The deck closes a panel-cleaning robot's tub against spray, with a silicone bead round the tub's rim; the tub is 646×326 mm outside, its side walls reach z 168 at the ends, with 16.5 mm corner radii, and z 165.5 over the middle 600 mm, its end walls z 105, and 300 are built yearly. From the tub's centre (x rearward, z from the glass), the top carries a 3 mm thick hatch frame, 402×234 inside, at x -52, M5 handles at (±60,±146), M4 hinges at (175,±65/±115), 7.1 mm studs at (-267,±101), an M4 beacon at (250,100/136) and a plate-backed M4 swivel at (270±28,±28), loaded with 48.5 N m. Sides take M4 at x ±90/±270, z 154; ends take M6 at y ±60/±115, z 77.5, M5 at (y,z) (12,120) and (32,140) and a 24 mm socket at (-65,131), y reversed in front, plus, at z 131, 12/6.35 mm fittings at y 110/68 behind, and 22/19 mm buttons at y -127/135 and a 45×22 gauge at y -74 in front.

One 2 mm sheet of 5052, laser cut, bent and powder coated, can be roof, side skirts and instrument panel together. At the ends it turns down with a 16 mm inside radius that follows the tub's rounded corners. These aprons reach z 52, so they overlap the low end walls by 53 mm and give a flat face for the sockets and buttons.

Along the sides a skirt hangs to z 146, 0.2 mm off the wall. It is 596 mm long and stops short of the end bends, so the two folds never meet in a corner. The skirt sheds spray but doesn't seal, and past its ends the sheet covers only 0.2 mm of the wall's top edge. So silicone is gunned all round the tub's rim and down its corners just before the deck goes on.

The hatch opening is 396 x 228 mm, which leaves a 3 mm ledge inside the frame for welding it down. The swivel's 48.5 N m over 56 mm is 433 N on each of two screws, and 612 N on a single one when the swivel turns the load toward a corner, 79 mm across. That is too much to hang on bare 2 mm sheet, so the underside stays flat there for the backing plate. Holes for the side screws are 5.5 mm, to give M4 some room when the deck is lowered on to the tub.

CAD program (OpenSCAD, mm):

```openscad
// Deck. The top with an apron at each end and a skirt over each side wall.

$fn = 96;
eps = 0.01;

SIDES = [1, -1];
CLEAR_4 = 4.5;
CLEAR_5 = 5.5;
CLEAR_6 = 6.6;
STANDOFF_5 = 7.1;
SKIN_T = 2;
BODY_L = 650;
DECK_Z = 170;
DECK_R = 16;
TUB_W = 326;
SKIRT_GAP = 0.2;
SKIRT_L = 596;
SKIRT_Z = 146;
APRON_Z = 52;
WALL_Y = TUB_W / 2;
WALL_X = BODY_L / 2 - SKIN_T;
DECK_Y = WALL_Y + SKIRT_GAP + SKIN_T;
UNDER_DECK = DECK_Z - SKIN_T;
GUARD_SCREWS = [-270, -90, 90, 270];
GUARD_SCREW_Z = 154;
HATCH_X = -52;  // middle line of the rim
HATCH_L = 405;
HATCH_W = 237;
HATCH_R = 15;
RIM_T = 3;
KNOB_X = -267;
KNOB_Y = 101;
HINGE_X = 175;
HINGE_Y = 90;
HINGE_FOOT_SCREWS = [-25, 25];
HANDLE_Y = 146;
HANDLE_SPAN = 120;
BEACON_X = 250;
BEACON_Y = 118;
BEACON_SCREWS = [-18, 18];
PANEL_Z = 131;
SOCKET_Y = -65;
SOCKET_D = 24;
POST_Y = 22;
POST_Z = 105;
POST_SCREWS = [[-10, 15], [10, 35]];
STOP_Y = -127;
STOP_HOLE = 22.3;  // stop button for a 22 mm panel hole
GAUGE_Y = -74;
GAUGE_CUT = [45, 22];
SWITCH_Y = 135;
SWITCH_HOLE = 19.2;
GLAND_Y = 110;
GLAND_HOLE = 12.2;
AERIAL_Y = 68;
AERIAL_HOLE = 6.5;  // SMA bulkhead
PIVOT_Z = 77.5;
YOKE_SCREWS = [-115, -60, 60, 115];
SWIVEL_X = 270;
SWIVEL_SCREWS = 56;

// Points of an arc about c, from angle a to angle b.
function arc(c, r, a, b, n = 24) =
    [for (i = [0:n]) let (w = a + (b - a) * i / n) c + r * [cos(w), sin(w)]];

// The section of a sheet bent down at both ends, with inside radius r.
module bent_strip(half, bottom, top, t, r) {
    x = half - r - t;
    y = top - r - t;
    polygon(concat(
        [[half, bottom]],
        arc([x, y], r + t, 0, 90),
        arc([-x, y], r + t, 90, 180),
        [[-half, bottom], [t - half, bottom]],
        arc([-x, y], r, 180, 90),
        arc([x, y], r, 90, 0),
        [[half - t, bottom]]
    ));
}

module rounded_rectangle(size, r) {
    offset(r = r)
        square([size[0] - 2 * r, size[1] - 2 * r], center = true);
}

module hole(x, y, d) {
    translate([x, y])
        circle(d = d);
}

module deck_holes() {
    translate([HATCH_X, 0])
        rounded_rectangle([HATCH_L - 3 * RIM_T, HATCH_W - 3 * RIM_T], HATCH_R - 1.5 * RIM_T);
    for (s = SIDES) {
        hole(KNOB_X, s * KNOB_Y, STANDOFF_5);
        for (u = SIDES)
            hole(u * HANDLE_SPAN / 2, s * HANDLE_Y, CLEAR_5);
        for (v = HINGE_FOOT_SCREWS)
            hole(HINGE_X, s * HINGE_Y + v, CLEAR_4);
    }
    for (v = BEACON_SCREWS)
        hole(BEACON_X, BEACON_Y + v, CLEAR_4);
    for (u = SIDES, v = SIDES)
        hole(SWIVEL_X + u * SWIVEL_SCREWS / 2, v * SWIVEL_SCREWS / 2, CLEAR_5);
}

module apron_holes(end) {
    for (y = YOKE_SCREWS)
        hole(y, PIVOT_Z, CLEAR_6 + 1);
    hole(end * SOCKET_Y, PANEL_Z, SOCKET_D + 0.3);
    for (p = POST_SCREWS)
        hole(end * (POST_Y + p[0]), POST_Z + p[1], CLEAR_5);
    if (end > 0) {
        hole(GLAND_Y, PANEL_Z, GLAND_HOLE);
        hole(AERIAL_Y, PANEL_Z, AERIAL_HOLE);
    } else {
        hole(STOP_Y, PANEL_Z, STOP_HOLE);
        hole(SWITCH_Y, PANEL_Z, SWITCH_HOLE);
        translate([GAUGE_Y, PANEL_Z])
            rounded_rectangle(GAUGE_CUT, 0.5);
    }
}

module deck() {
    difference() {
        union() {
            rotate([90, 0, 0])
                linear_extrude(height = 2 * (DECK_Y - 2 * SKIN_T), center = true)
                    bent_strip(BODY_L / 2, APRON_Z, DECK_Z, SKIN_T, DECK_R);
            rotate([90, 0, 90])
                linear_extrude(height = SKIRT_L, center = true)
                    bent_strip(DECK_Y, SKIRT_Z, DECK_Z, SKIN_T, SKIN_T);
        }
        translate([0, 0, UNDER_DECK - eps])
            linear_extrude(height = SKIN_T + 2 * eps)
                deck_holes();
        for (x = GUARD_SCREWS)
            translate([x, 0, GUARD_SCREW_Z])
                rotate([90, 0, 0])
                    cylinder(h = 2 * (DECK_Y + eps), d = CLEAR_5, center = true);
        for (end = SIDES)
            translate([end * (WALL_X + SKIN_T / 2), 0, 0])
                rotate([90, 0, 90])
                    linear_extrude(height = SKIN_T + 2 * eps, center = true)
                        apron_holes(end);
    }
}

deck();
```
